Design the fork that carries a robot's bending wrist. Datum: wrist centre; x forward, y along the bend axis.

- Root: the roll reducer's Ø200 output ends at x = -320 and enters 6 mm; eight M12 on Ø162. Ahead of it sits a bearing plate, Ø124 x 52.
- At x = -180, bevel-gear cartridges Ø70 enter from both sides, flanges at y = ±126, four M6 on Ø85.
- Bend axis, left: reducer body Ø184, flange Ø222 seated at y = 116, sixteen M10 on Ø204, one Ø8 pin. Right: a holder like the cartridges.
- At the bend axis the bend housing fills y = -92 to 72; ahead of that, its Ø186 front flange starts at x = 150. It swings ±125°.
- A cover closes the gears on each side.

Bevels run in grease, the covered gears in oil; the cartridges have O-rings. Peak torque is 3.4 kN m about either axis. The fork hangs far out on the arm, so mass matters. IP54, 400 a year.

Mass here loads every joint behind it, so the fork is A356 aluminium, heat-treated to T6. Its closed gear chamber and crossing bores call for cores, and at 400 a year that means sand casting.

Two cheeks, 29 mm thick and 194 mm apart, leave 5 mm beside the bend housing on its tighter side. The left cheek still has 19 mm under the reducer's flange for the M10 threads, or 17 mm at the top and bottom, where the draft thins it. At 30 kN a screw, friction holds 16 x 30 x 0.15 x 0.102 = 7.3 kN m, over twice the peak, so the pin only sets the angle.

The root is a hollow box that narrows from the reducer to a nose 136 mm high at the bevels, so that the housing can fold back. At 125° the housing's flange would pass only 1.8 mm from a nose of 140 mm, and both are raw sand castings that can each stand 1 mm proud, so they might touch. The nose of 136 mm leaves a gap of 3.8 mm and a wall of 8.5 mm round the bevels. The bevels at x = -180 share this one chamber, with a grease port above and below. The cartridge bores have a 1.5 mm lead-in, so their O-rings enter uncut. Cheeks, seats and root face are milled.

The part in build123d (millimetres):

```python
"""Wrist fork."""

import math
from bisect import bisect
from collections import namedtuple
from functools import cache
from itertools import accumulate
from build123d import *

def circle(pcd, count, start=None, centre=(0, 0)):
    """A bolt circle; it straddles the axes unless a start angle is given."""
    turns = [math.radians((180 / count if start is None else start) + 360 * k / count) for k in range(count)]
    return [(centre[0] + pcd / 2 * math.cos(t), centre[1] + pcd / 2 * math.sin(t)) for t in turns]


def polar(radius, angle, centre=(0, 0)):
    return circle(2 * radius, 1, angle, centre)[0]


def corners(u, v, centre=(0, 0)):
    return [(centre[0] + a * u, centre[1] + b * v) for a, b in ((1, 1), (-1, 1), (-1, -1), (1, -1))]


Cut = namedtuple("Cut", "kind way level at d depth cored fine lead_in", defaults=[0, 0, 1])
Reducer = namedtuple("Reducer", "name ratio kg flange thick pilot rear body length carrier out case_pcd case_n case_m out_pcd out_n out_m bore")
CENTRE = [(0, 0)]
PITCH = {3: 0.5, 4: 0.7, 5: 0.8, 6: 1, 8: 1.25, 10: 1.5, 12: 1.75, 16: 2, 20: 2.5}
DRAFT = 1.5
END_DRAFT = 1.1
SLIP = 0.04
POINT = 140
PORT_D = 10
PORT_PITCH = 1
GAUGE_D, GAUGE_DEPTH = 6, 8  # at an axis's zero, the two pins of the mastering gauge enter one reamed hole in each of its links


def gauge_hole(way, level, at):
    return Cut("ream", way, level, [at], GAUGE_D, GAUGE_DEPTH)


def pitch_of(cut):
    return cut.fine or PITCH.get(cut.d, 0)


def port_cut(way, level, places, depth, kind="tap through"):
    return Cut(kind, way, level, places, PORT_D, depth, fine=PORT_PITCH)


def port_pair(name, axis, level, at, depth):
    """A filling port and a drain, on opposite sides of a gear room."""
    return {f"{name} {use}": port_cut(sign + axis, s * level, [at], depth) for use, sign, s in (("filler", "+", 1), ("drain", "-", -1))}


FORE_L = 1245
R4 = Reducer("hollow cycloidal reducer 270, i 59", 59, 24, 270, 30, 210, 12, 230, 95, 200, 105, 244, 12, 10, 162, 8, 12, 80)
R5 = Reducer("cycloidal reducer 222, i 53", 53, 12, 222, 16, 170, 8, 184, 56, 150, 66, 204, 16, 10, 112, 8, 12, 32)
RECESS = 6
COLLAR_SINK = 2.3


def collar_seat(way, level, place, d):
    return Cut("sink", way, level, [place], d + 4, COLLAR_SINK)


NOSE_X = 820
ROOT_X, APEX_X, FORK_IN, FORK_OUT, FORK_R, FORK_ROOT_R, NOSE_OUT, CHAMBER_R = NOSE_X + R4.out - FORE_L, -180, 97, 126, 136, 109, 68, 59
BEVEL_BACK = 58
APEX = (APEX_X, 0)
HOLDER_D = 70
HOLDER_PCD = 85
PLATE_D = 124
PLATE_L = 52
RING_LEAD_IN = 3
R5_DOWELS = circle(R5.case_pcd, 2, 0)
REDUCER5_Y = FORK_OUT + 6
COVER_RIM = 22
COVER_SCREWS = [polar(FORK_R - COVER_RIM / 2, a) for a in (-85, -30, 30, 85)] + [polar(FORK_ROOT_R - COVER_RIM / 2, a, APEX) for a in (100, 153, 207, 260)]
CHEEK_MID, CHEEK_SIZE = ((FORK_R + APEX_X - FORK_ROOT_R) / 2, 0), (FORK_R + FORK_ROOT_R - APEX_X + 12, 2 * FORK_R + 8)
FORK_PORTS = port_pair("grease", "Z", 100, (-250, 0), 28)
FORK_CUTS = {
    "root face": Cut("face", "-X", ROOT_X - RECESS, CENTRE, 236, 6),
    "reducer 4 recess": Cut("bore", "-X", ROOT_X - RECESS, CENTRE, R4.carrier + SLIP, RECESS, 2 * CHAMBER_R),
    "bearing plate seat": Cut("bore", "-X", ROOT_X, CENTRE, PLATE_D + SLIP, PLATE_L, 2 * CHAMBER_R),
    "reducer 4 screws": Cut("tap", "-X", ROOT_X, circle(R4.out_pcd, R4.out_n), 12, 29),
    "left face": Cut("face", "+Y", FORK_OUT, [CHEEK_MID], CHEEK_SIZE, 6),
    "reducer 5 flange seat": Cut("bore", "+Y", FORK_OUT, CENTRE, R5.flange + 1, R5.thick - 6, 174),
    "reducer 5 seat": Cut("bore", "+Y", REDUCER5_Y - R5.thick, CENTRE, R5.body + SLIP, 24, 174),
    "left holder seat": Cut("bore", "+Y", FORK_OUT, [APEX], HOLDER_D + SLIP, 86, 60, lead_in=RING_LEAD_IN),
    "reducer 5 screws": Cut("tap through", "+Y", REDUCER5_Y - R5.thick, circle(R5.case_pcd, R5.case_n), R5.case_m, 20),
    "reducer 5 pin": Cut("ream", "+Y", REDUCER5_Y - R5.thick, R5_DOWELS[:1], 8, 12),
    "pin collar": collar_seat("+Y", REDUCER5_Y - R5.thick, R5_DOWELS[0], 8),
    "left holder screws": Cut("tap", "+Y", FORK_OUT, circle(HOLDER_PCD, 4, centre=APEX), 6, 13),
    "left cover screws": Cut("tap", "+Y", FORK_OUT, COVER_SCREWS, 6, 14),
    "right face": Cut("face", "-Y", -FORK_OUT, [CHEEK_MID], CHEEK_SIZE, 6),
    "right holder seat": Cut("bore", "-Y", -FORK_OUT, [APEX], HOLDER_D + SLIP, 86, 60, lead_in=RING_LEAD_IN),
    "trunnion seat": Cut("bore", "-Y", -FORK_OUT, CENTRE, HOLDER_D + SLIP, 32, 60, lead_in=RING_LEAD_IN),
    "right holder screws": Cut("tap", "-Y", -FORK_OUT, circle(HOLDER_PCD, 4, centre=APEX) + circle(HOLDER_PCD, 4), 6, 13),
    "right cover screws": Cut("tap", "-Y", -FORK_OUT, COVER_SCREWS, 6, 14),
    "gauge hole 4": gauge_hole("+Z", 111, (ROOT_X + 12, 0)), "gauge hole 5": gauge_hole("+Z", FORK_R, (-6, -112)), **FORK_PORTS,
}
WAYS = {"+X": ((0, 1, 0), (1, 0, 0)), "-X": ((0, 1, 0), (-1, 0, 0)), "+Y": ((1, 0, 0), (0, 1, 0)), "-Y": ((1, 0, 0), (0, -1, 0)), "+Z": ((1, 0, 0), (0, 0, 1)),
        "-Z": ((1, 0, 0), (0, 0, -1))}


def on(way, level=0, at=(0, 0)):
    """The plane that looks along way, at that level and place."""
    k = "XYZ".index(way[1])
    return Plane((*at[:k], level, *at[k:]), *WAYS[way])


def chamfered(section):
    """A half section with its chamfers as points of their own."""
    out = []
    for before, here, after in zip(section[-1:] + section[:-1], section, section[1:] + section[:1]):
        for other in (before, after) if len(here) > 2 else ():
            run = math.dist(here[:2], other[:2])
            out.append(tuple(a + (b - a) * here[2] / run for a, b in zip(here[:2], other[:2])))
        out += [here] * (len(here) == 2)
    return out


def round_body(section, plane=Plane.XY):
    """A half section revolved about the plane's normal."""
    side = Plane(plane.origin, plane.x_dir, -plane.y_dir)
    return Solid.revolve(Face(Wire.make_polygon([side.from_local_coords(p) for p in chamfered(section)])), 360, Axis(plane.origin, plane.z_dir))


def peg(plane, d, start, end, lean=0):
    """A round boss from start to end along the plane's normal; lean is its draft."""
    return round_body([(0, start), (d / 2, start), (d / 2 - abs(end - start) * math.tan(math.radians(lean)), end), (0, end)], plane)


def outline(points, plane=Plane.XY):
    """A face through corners (x, y, radius)."""
    edges, ends = [], []
    for before, here, after in zip(points[-1:] + points[:-1], points, points[1:] + points[:1]):
        corner = Vector(*here[:2])
        a, b = (Vector(*before[:2]) - corner).normalized(), (Vector(*after[:2]) - corner).normalized()
        half, radius = math.acos(a.dot(b)) / 2, here[2] if len(here) > 2 else 0
        ends.append((corner + a * (radius / math.tan(half)), corner + b * (radius / math.tan(half))))
        if radius:
            edges.append(Edge.make_three_point_arc(ends[-1][0], corner + (a + b).normalized() * (radius / math.sin(half) - radius), ends[-1][1]))
    edges += [Edge.make_line(p[1], q[0]) for p, q in zip(ends, ends[1:] + ends[:1]) if (p[1] - q[0]).length > 1e-6]
    face = Face(Wire(edges))
    return plane * (face if face.normal_at().Z > 0 else -face)


def blend(bodies, radius):
    """Joins bodies to the part in hand and rounds the inside corners where they meet it."""
    add(bodies)
    fillet(edges(Select.NEW), radius)


def oblong(width, height, radius, at=(0, 0)):
    return [(*p, radius) for p in corners(width / 2, height / 2, at)]


def slab(points, plane, start, end):
    return Solid.extrude(outline(points, plane.offset(start)), plane.z_dir * (end - start))


def between(along, pull, start, end):
    """The room between two faces across an axis, which lean together to both sides of the parting."""
    less = min(300, 0.45 * (end - start) / math.tan(math.radians(END_DRAFT)))
    lean = less * math.tan(math.radians(END_DRAFT))
    x, y = Vector(WAYS[along][1]), Vector(WAYS[pull][1])
    return slab([(start, 0), (start + lean, -less), (end - lean, -less), (end, 0), (end - lean, less), (start + lean, less)],
                Plane((0, 0, 0), x, x.cross(y)), -700, 700)


def link(plane, less=0):
    """The outline of the wrist's cheeks: round the bend axis and round the bevel gears' apex."""
    near, far, apart = FORK_R - less, FORK_ROOT_R - less, -APEX_X
    angle = math.degrees(math.acos((near - far) / apart))
    a, b = polar(near, 180 - angle), polar(far, 180 - angle, (-apart, 0))
    wire = Wire([Edge.make_three_point_arc((a[0], -a[1]), (near, 0), a), Edge.make_line(a, b), Edge.make_three_point_arc(b, (-apart - far, 0), (b[0], -b[1])),
                 Edge.make_line((b[0], -b[1]), (a[0], -a[1]))])
    return plane * Face(wire)


def drill_depth(cut):
    """The depth of a hole's full diameter."""
    return cut.depth + {"tap": 2.5 * pitch_of(cut), "tap through": 2.5 * pitch_of(cut), "ream": 1}.get(cut.kind, 0)


def pocket_radius(cut):
    return 10.5 if min(cut.d) > 24 else min(cut.d) / 2


def removed(cut, at):
    """What one feature takes away."""
    plane, kind = on(cut.way, cut.level, at), cut.kind
    if isinstance(cut.d, tuple):
        return slab(oblong(*cut.d, 1 if kind == "face" else pocket_radius(cut)), plane, 0, cut.depth + 1 if kind == "face" else -cut.depth)
    r, deep = cut.d / 2, drill_depth(cut)
    core = (cut.d - pitch_of(cut)) / 2 if kind.startswith("tap") else r
    tip = [(core, -deep), (0, -deep - core / math.tan(math.radians(POINT / 2)))]
    shape = {"face": [(r, cut.depth + 1), (r, 0), (0, 0)], "spot": [(r, cut.depth), (r, 0), (0, 0)], "back spot": [(r, 0), (r, -deep), (0, -deep)],
             "sink": [(r, 0.5), (r, -deep), (0, -deep)], "pocket": [(r, 0), (r, -deep), (0, -deep)],
             "bore": [(r + cut.lead_in / 2, 0), (r, -cut.lead_in / 2), (r, -deep), (0, -deep)],
             "drill": [(r, 0.5), *tip], "ream": [(r, 0.5), *tip], "tap": [(r, 0.5), (r, -cut.depth), (core, -cut.depth), *tip],
             "tap through": [(r, 0.5), (r, -cut.depth - 2 * pitch_of(cut)), (core, -cut.depth - 2 * pitch_of(cut)), *tip]}[kind]
    return round_body([(0, shape[0][1]), *shape], plane)


def machine(cuts):
    """Takes a table of features from the part in hand: the faces and seats axis by axis, then the holes."""
    for way in ("Z", "Y", "X", None):
        tools = [removed(cut, at) for cut in cuts.values() if (cut.way[1] if cut.kind in ("face", "bore", "pocket") else None) == way for at in cut.at]
        if tools:
            add(tools, mode=Mode.SUBTRACT)


def section(x, y0, y1, z0, z1, n, mid, slope):
    """The outline across X at x: y0 to y1 wide at height mid, z0 to z1 high; n is its fullness, slope its draft."""
    y, half, edges = (y0 + y1) / 2, (y1 - y0) / 2, []
    for high in (z1 - mid, z0 - mid):
        lean = min(slope * abs(high), 0.6 * half)
        turns = [k * math.pi / 400 for k in range(401)]
        rise = [abs(math.sin(t)) ** (2 / n) if 0 < k < 400 else 0 for k, t in enumerate(turns)]
        fine = [Vector(x, y + (half - lean * r) * math.copysign(abs(math.cos(t)) ** (2 / n), math.cos(t)), mid + high * r) for t, r in zip(turns, rise)]
        run = [0, *accumulate((b - a).length for a, b in zip(fine, fine[1:]))]
        spots = [(bisect(run, s := run[-1] * k / 12) - 1, s) for k in range(1, 12)]
        points = [fine[0], *(fine[i] + (fine[i + 1] - fine[i]) * ((s - run[i]) / (run[i + 1] - run[i])) for i, s in spots), fine[-1]]
        ways = [Vector(0, -lean, way * high).normalized() * (run[-1] / 12) for way in (1, -1)]
        edges.append(Edge.make_spline(points, ways, parameters=list(range(13)), scale=False))
    return Wire(edges)


def barrel(row, depth):
    """Rows that close an end as a barrel about Z."""
    x, y0, y1, z0, z1, n, mid = row
    y = (y0 + y1) / 2
    return [(x + depth * (1 - math.sqrt(1 - f * f)), y + (y0 - y) * f, y + (y1 - y) * f,
             *(mid + (z - mid) * (1 - (1 - f) ** 4 * 1.3) for z in (z0, z1)), n, mid)
            for f in (0.12, 0.2, 0.3, 0.4, 0.5, 0.6, 0.7, 0.8, 0.87, 0.93, 0.97, 0.99, 1)]


def even(rows, count):
    """Rows at even steps, on curves that pass through the given ones and never overshoot them."""
    steps = [math.hypot(b[0] - a[0], max(abs(v - u) for u, v in zip(a[1:5], b[1:5]))) for a, b in zip(rows, rows[1:])]
    rates = [[(v - u) / h for u, v in zip(a, b)] for a, b, h in zip(rows, rows[1:], steps)]
    slopes = [rates[0], *([2 * p * q / (p + q) if p * q > 0 else 0 for p, q in zip(a, b)] for a, b in zip(rates, rates[1:])), rates[-1]]
    out = []
    for i in range(count):
        s, k = i * sum(steps) / (count - 1), 0
        while k < len(steps) - 1 and s > steps[k]:
            s, k = s - steps[k], k + 1
        t, h = s / steps[k], steps[k]
        out.append([(1 + 2 * t) * (1 - t) ** 2 * a + t * (1 - t) ** 2 * h * p + t * t * (3 - 2 * t) * b + t * t * (t - 1) * h * q
                    for a, b, p, q in zip(rows[k], rows[k + 1], slopes[k], slopes[k + 1])])
    return out


def flowing(rows, at, wall=0, ends=None, count=12):
    """A smooth solid along X through rows (x, y0, y1, z0, z1, n, mid); with wall, the room inside it; ends are the radii of two barrels."""
    rows = [(r[0], r[1] + wall, r[2] - wall, r[3] + wall, r[4] - wall, *r[5:]) for r in rows]
    if ends:
        rows = barrel((rows[0][0] + wall, *rows[0][1:]), ends[0] - wall) + rows[1:-1] + barrel((rows[-1][0] - wall, *rows[-1][1:]), wall - ends[1])[::-1]
    rows = even(rows, count)
    near = [(rows[max(k - 1, 0)], rows[min(k + 1, len(rows) - 1)]) for k in range(len(rows))]
    steep = [min(math.hypot(1, max(abs(b[1] - a[1]), abs(b[2] - a[2])) / (b[0] - a[0])), 4) for a, b in near]
    return Solid.make_loft([at * section(*r, math.tan(math.radians(DRAFT)) * s) for r, s in zip(rows, steep)])


def solid(*bodies, less=(), cuts=None):
    """Bodies joined, others taken away, then a table of features machined."""
    with BuildPart() as part:
        add(list(bodies))
        if less:
            add(list(less), mode=Mode.SUBTRACT)
        if cuts:
            machine(cuts)
    return part.part


def port_bosses(ports, d):
    return [peg(on(cut.way, cut.level, cut.at[0]), d, -cut.depth, 0, 3) for cut in ports.values()]


ROOT_ROWS = [(x, -w, w, -h, h, n, 0)
             for x, w, h, n in ((ROOT_X - 16, 112, 112, 2), (-305, 114, 110, 2.2), (-270, 119, 101, 2.9), (-225, 121, 83, 3.5), (APEX_X, 121, NOSE_OUT - 2, 4))]


@cache
def fork_skin():
    with BuildPart() as skin:
        add(flowing(ROOT_ROWS, Plane.XY, count=10) & between("+X", "+Z", ROOT_X - RECESS - 6, 0))
        add(peg(on("+Y", 0, APEX), 2 * NOSE_OUT, -FORK_IN - 12, FORK_IN + 12))  # at 125 degrees the bend housing's flange clears it by 3.8
        cheek = Solid.extrude(link(on("+Y", FORK_IN - 2)), (0, 45, 0)) & between("+Y", "+Z", FORK_IN, FORK_OUT + 6)
        blend([cheek, cheek.mirror(Plane.XZ)], 10)
        add(port_bosses(FORK_PORTS, 28))
    return skin.part


@cache
def fork_rooms():
    out = FORK_OUT + 40
    hollow = solid(flowing(ROOT_ROWS, Plane.XY, 20, count=10) & peg(on("+X"), 300, ROOT_X + 42, APEX_X - 46),
                   less=[peg(on("+X"), PLATE_D + 20, ROOT_X, ROOT_X + PLATE_L + 8)])
    bevels = solid(peg(on("+X"), 2 * CHAMBER_R, ROOT_X - 60, APEX_X), hollow,
                   round_body([(0, -out), (30, -out), (30, -44), (CHAMBER_R + 0.5, -44, 8), (CHAMBER_R + 0.5, BEVEL_BACK + 2, 3), (30, BEVEL_BACK + 2),
                               (30, out), (0, out)], on("+Y", 0, APEX)))
    bend = round_body([(0, -out), (30, -out), (30, 60), (87, 70), (87, out), (0, out)], on("+Y"))
    return [bevels, bend]


result = solid(fork_skin(), less=fork_rooms(), cuts=FORK_CUTS)
```
